A rotary table has a reducer with a ring brake above it. This part holds the brake at its height and in line. Heights are from the face on which the reducer stands.

- Reducer: flange 142 mm in diameter and 10 high, fixed by M6 cap screws on a 130 mm circle; body 114 mm, up to 26.
- Brake: 200 mm outside, clamps a 120 mm hub that starts at 31. Its underside belongs at 36. It holds 300 N m.
- Six M6 x 70 screws on a 180 mm circle pass the brake and this part into the base below.
- The brake's air port faces down, 90 mm from the axis and midway between two of these screws, sealed by an O-ring in the brake. A hose elbow with an M5 stud feeds it from outside.
- Clamp cylinders turn with the table. They sweep everything beyond a radius of 108 mm, from height 34 up.
- Brake and reducer must share one axis. 20 a year.

A plain thick ring does the job. Its bore of 142 mm sits on the reducer's flange and clears the flange screws, whose heads reach 140 mm. Its top face is at 36, with a 3 mm rim bored to 200 mm that centres the brake. Both bores are turned in one set-up, so brake and reducer share an axis.

The outside is 210 mm, a radius of 105, which leaves 3 mm to the sweeping cylinders.

The six screws pass through 6.6 mm holes. At 300 N m each carries 300 / 0.09 / 6, about 560 N, as friction between the clamped faces.

Air enters at height 12, where the elbow stays under the sweep. An M5 thread leads into a 4.2 mm radial hole, which meets a 3 mm hole rising to the brake's port. So no hose comes near the moving parts.

C45 tube leaves little to turn away, and nickel plate keeps the seats clean.

The part in build123d (millimetres):

```python
"""Brake seat."""

import math
from build123d import *

UP = (0, 0, 1)
DOWN = (0, 0, -1)
RIGHT = (1, 0, 0)
ADD, CUT = Mode.ADD, Mode.SUBTRACT


def polar(radius, angle):
    return radius * math.cos(math.radians(angle)), radius * math.sin(math.radians(angle))


def circle(count, d, z, start=0, centre=(0, 0)):
    return [(centre[0] + x, centre[1] + y, z) for x, y in (polar(d / 2, start + 360 * k / count) for k in range(count))]


def onto(points, x=None, y=None, z=None):
    """The same pattern on another face."""
    return [tuple(old if new is None else new for old, new in zip(p, (x, y, z))) for p in points]


pitch = {3: 0.5, 4: 0.7, 5: 0.8, 6: 1, 8: 1.25, 10: 1.5, 12: 1.75, 16: 2, 20: 2.5}
clear = {3: 3.4, 4: 4.5, 5: 5.5, 6: 6.6, 8: 9, 10: 11, 12: 13.5, 16: 17.5}
lead_in = 0.5
gear_flange = (142, 10)
ring_d = 200
ring_bore = gear_flange[0]
ring_h = 36
ring_screws, rim_d, rim_h = circle(6, 180, 0, 30), 210, 3
brake_inlet = (rim_d / 2, 0, 12)
brake_port = (90, 0, ring_h)


def facing(points, way):
    return [Plane(p, z_dir=way).location for p in points]


def revolved(profile, points=((0, 0, 0),), way=UP, mode=ADD):
    """A profile of (radius, height) turned about the axis through each point; a corner's third number is its radius."""
    with BuildSketch(Plane.XZ) as half:
        Polygon(*(c[:2] for c in profile), align=None)
        for r, z, radius in (c for c in profile if len(c) > 2):
            fillet(half.vertices().sort_by_distance((r, z, 0))[0], radius)
    shape = Solid.revolve(half.sketch.face(), 360, Axis.Z)
    with Locations(*facing(points, way)):
        add(shape, mode=mode)


def rod(d, limits, points=((0, 0, 0),), way=UP, bore=0, mode=ADD):
    revolved([(bore / 2, limits[0]), (d / 2, limits[0]), (d / 2, limits[1]), (bore / 2, limits[1])], points, way, mode)


def drill(points, way, d, deep):
    rod(d, (-deep, 0), points, way, mode=CUT)


def bore(points, way, d, deep):
    """A reamed or bored seat, with its lead-in."""
    revolved([(0, 0), (d / 2 + lead_in, 0), (d / 2, -lead_in), (d / 2, -deep), (0, -deep)], points, way, CUT)


def tap(points, way, m, deep, fine=None):
    """A blind thread over a core hole that is three pitches deeper."""
    core, end = (m - (fine or pitch[m])) / 2, deep + 3 * (fine or pitch[m])
    revolved([(0, 0), (m / 2, 0), (m / 2, -deep), (core, -deep), (core, -end), (0, -end - core * math.tan(math.radians(20)))], points, way, CUT)


with BuildPart() as part:
    rod(rim_d, (0, ring_h + rim_h))
    bore([(0, 0, ring_h + rim_h)], UP, ring_d, rim_h)  # centres the brake
    bore([(0, 0, 0)], DOWN, ring_bore, ring_h)  # sits on the reducer's flange
    drill(onto(ring_screws, z=ring_h), UP, clear[6], ring_h)
    tap([brake_inlet], RIGHT, 5, 7)  # the brake's air comes in below the sweep of the work clamps
    drill([brake_inlet], RIGHT, 5 - pitch[5], brake_inlet[0] - brake_port[0] + 4)
    drill([brake_port], UP, 3, brake_port[2] - brake_inlet[2])

result = part.part
```
